- One outer plate of a hinged gate: the top quarter of a turning ring. Datum: the ring's axis; y sideways, z up.
- It covers a track quarter between radii 427 and 486 and is held by three M8 screws coming through that, at radius 445, at 66°, 90° and 114°.
- Space for its thickness: 7.5, between the track and a fork that the gate swings into.
- Hinge: 25 mm pin at (-392.4, 392.4) in a bush of 29 outside. The gate opens 115° and must then rest on the ring's edge, a line 526.8 from the axis, square to the hinge's diagonal.
- 16 mm locating pins at (±279.3, 347.2), up to 6 kN each. The one beside the hinge ends 2.5 below the plate's outer face, with a chamfer of 0.8.
- A sensor target is screwed on at (301.2, 417.2), M8.
- Ring plates end on the 45° and 135° diagonals; the track's ends must meet first.
- Fixed parts lie inside radius 409 and outside 606.
- Crowned side rollers run on the plate's inner face, at radii 410 to 421 and 490.5 to 501.5, with up to 1.45 kN each.
- 12 a year.

The fork leaves 7.5, so the plate is ground on both faces to 7.4 and swings in without rubbing. S355 suits the pins: if this plate took the whole 6 kN, the pressure would be 6,000/(16 × 7.4) = 51 N/mm² at the pin that passes right through, and 6,000/(16 × 4.1) = 91 N/mm² at the one beside the hinge, which bears on only 4.1 of the thickness.

Its edges stand 0.6 back from both diagonals. The gate therefore closes on the track's machined ends and not on cut, painted plate. The bore radius of 410 clears the fixed parts by 1 mm. The straight top edge comes as near as 500 to the axis, so at its middle the outer side rollers overhang it by up to 501.5 - 500 = 1.5 mm. They are crowned and bear at their middle, at radius 496, which is still 4 mm inside the edge.

Round the hinge the plate grows into a lug of radius 27, which leaves 12.5 mm of steel round the bush. The lug also forms a heel that meets the ring's edge at 115°, so the open gate needs no separate stop.

Laser cutting gives this outline without tooling. The screw holes are tapped here, so no nuts stand proud. Pin holes are reamed in a jig and the bush's seat is bored on the mill.

The model, in build123d:

```python
"""Gate face. The origin lies on the ring's axis. Here x is the brief's y and y is its z; z runs through the plate, from the track's side at 0 outward."""

import math
from functools import cache
from build123d import *

CLEAR = {4: 4.5, 5: 5.5, 6: 6.6, 8: 9, 10: 11, 12: 13, 16: 17}  # clearance holes
SUNK_HEAD = {8: (17.92, 5), 12: (26.88, 8)}  # ISO 10642: head, key
LEAD = 0.5  # lead-in chamfer of bores, spigots and shaft ends
BORE_R = 410
RING_HALF_W, RING_HALF_H, RING_SIDE = 560, 500, 185
RING_TOP = RING_HALF_W + RING_SIDE - RING_HALF_H
RING_DIAGONAL = (RING_HALF_W + RING_SIDE) / math.sqrt(2)
LAYER_T = 20.1
GATE_T = 7.4
LATCH_ANGLE = 45
HINGE_ANGLE = 135
SEAM_GAP = 0.6  # the gate's cut and painted plates stand back from the ring's, so that it shuts on the milled ends of the track
RING_SCREW_R, RING_SCREW_ANGLES = 445, (-24, 0, 24)
FITTED_D = 16
FITTED_U = 443
TIE_V = 48
STACK_SCREW_L = 55
HINGE_U = 555
HINGE_R = 27
HINGE_BUSH_D = 29
GATE_OPEN = 115
HEEL_V = 32
HANDLE_R = 468
HANDLE_ANGLE = 64
HANDLE_L = 112
GATE_DOG_AT = (508, 82)
UP = (0, 0, 1)
DOWN = (0, 0, -1)
EAST = (1, 0, 0)
NORTH = (0, 1, 0)
CUT = Mode.SUBTRACT


def at(origin, z=UP, x=None):
    """The place whose own z, and x if it matters, point the given ways."""
    return Plane(origin, x_dir=x or (NORTH if abs(z[0]) > 0.9 else EAST), z_dir=z).location


def polar(radius, angle):
    return radius * math.cos(math.radians(angle)), radius * math.sin(math.radians(angle))


def turned(point, angle):
    """A point (u, v) of the diagonal at that angle, in the ring's plane."""
    c, s = polar(1, angle)
    return point[0] * c - point[1] * s, point[0] * s + point[1] * c


def on(points, z):
    return [(x, y, z) for x, y in points]


def revolved(*profile):
    """The solid of revolution of points (r, z) about z."""
    with BuildPart(mode=Mode.PRIVATE) as solid:
        with BuildSketch(Plane.XZ):
            Polygon(*profile, align=None)
        revolve(axis=Axis.Z)
    return solid.part


def sunk_hole(d, deeper=0):
    CounterSinkHole(CLEAR[d] / 2, SUNK_HEAD[d][0] / 2 + deeper, counter_sink_angle=90)


def fit_hole(d, depth=None):
    """A reamed or bored hole, H7, with its lead-in."""
    if depth:
        add(revolved((0, 0), (d / 2 + LEAD, 0), (d / 2, -LEAD), (d / 2, -depth), (0, -depth)), mode=CUT)
    else:
        CounterSinkHole(d / 2, d / 2 + LEAD, counter_sink_angle=90)


def fitted_at(angle, side):
    return turned((FITTED_U, side * TIE_V), angle)


def segment_screws(middle):
    return [polar(RING_SCREW_R, middle + a) for a in RING_SCREW_ANGLES]


GATE_QUARTER = 90
HANDLE_FEET = [turned((HANDLE_R, way * HANDLE_L / 2), HANDLE_ANGLE) for way in (-1, 1)]


def octagon():
    corners = [(RING_HALF_W, RING_SIDE), (RING_TOP, RING_HALF_H), (-RING_TOP, RING_HALF_H), (-RING_HALF_W, RING_SIDE)]
    with BuildSketch(mode=Mode.PRIVATE) as outline:
        Polygon(*corners, *[(-x, -y) for x, y in corners], align=None)
        Circle(BORE_R, mode=CUT)
    return outline.sketch


def gate_wedge(gap=0):
    """The quarter between the upper diagonals, less a gap along each."""
    return Face(Wire.make_polygon([turned((gap, gap), LATCH_ANGLE), turned((2 * RING_HALF_W, gap), LATCH_ANGLE), turned((2 * RING_HALF_W, -gap), HINGE_ANGLE)]))


def stack_sink(t):
    """How deep a screw's head lies in a back plate, so that its tip ends flush with the face plate."""
    return 2 * (LAYER_T + t) - STACK_SCREW_L


def gate_plate(back):
    """The top quarter, with a lug round the hinge. Its heel meets the ring's edge when the gate is open."""
    heel = turned((RING_DIAGONAL - HINGE_U, HEEL_V), -GATE_OPEN)
    spot = lambda u, v: turned((HINGE_U + u, v), HINGE_ANGLE)
    edge = RING_DIAGONAL - HINGE_U
    lug = [spot(edge - 5, -SEAM_GAP), spot(edge - 5, -70), spot(edge, -70), spot(*polar(HINGE_R, -45)), spot(heel[0], heel[1] - 14), spot(*heel), spot(*polar(HINGE_R, 70)), spot(0, -SEAM_GAP)]
    with BuildPart() as plate:
        with BuildSketch():
            add(octagon() & gate_wedge(SEAM_GAP))
            Polygon(*lug, align=None)
            with Locations(spot(0, 0)):
                Circle(HINGE_R)
        extrude(amount=GATE_T)
        with Locations(at((*spot(0, 0), 0), DOWN) if back else (*spot(0, 0), GATE_T)):
            fit_hole(HINGE_BUSH_D)
        with Locations(*on([fitted_at(LATCH_ANGLE, 1), fitted_at(HINGE_ANGLE, -1)], GATE_T)):
            fit_hole(FITTED_D)
        with Locations(*[at(p, DOWN) for p in on(segment_screws(GATE_QUARTER), 0)]):
            sunk_hole(8, stack_sink(GATE_T)) if back else Hole(8 / 2)
        with Locations(*on(HANDLE_FEET if back else [turned(GATE_DOG_AT, LATCH_ANGLE)], GATE_T)):
            sunk_hole(8) if back else Hole(8 / 2)
    return plate.part


@cache
def make_gate_face():
    return gate_plate(False)


result = make_gate_face()
```
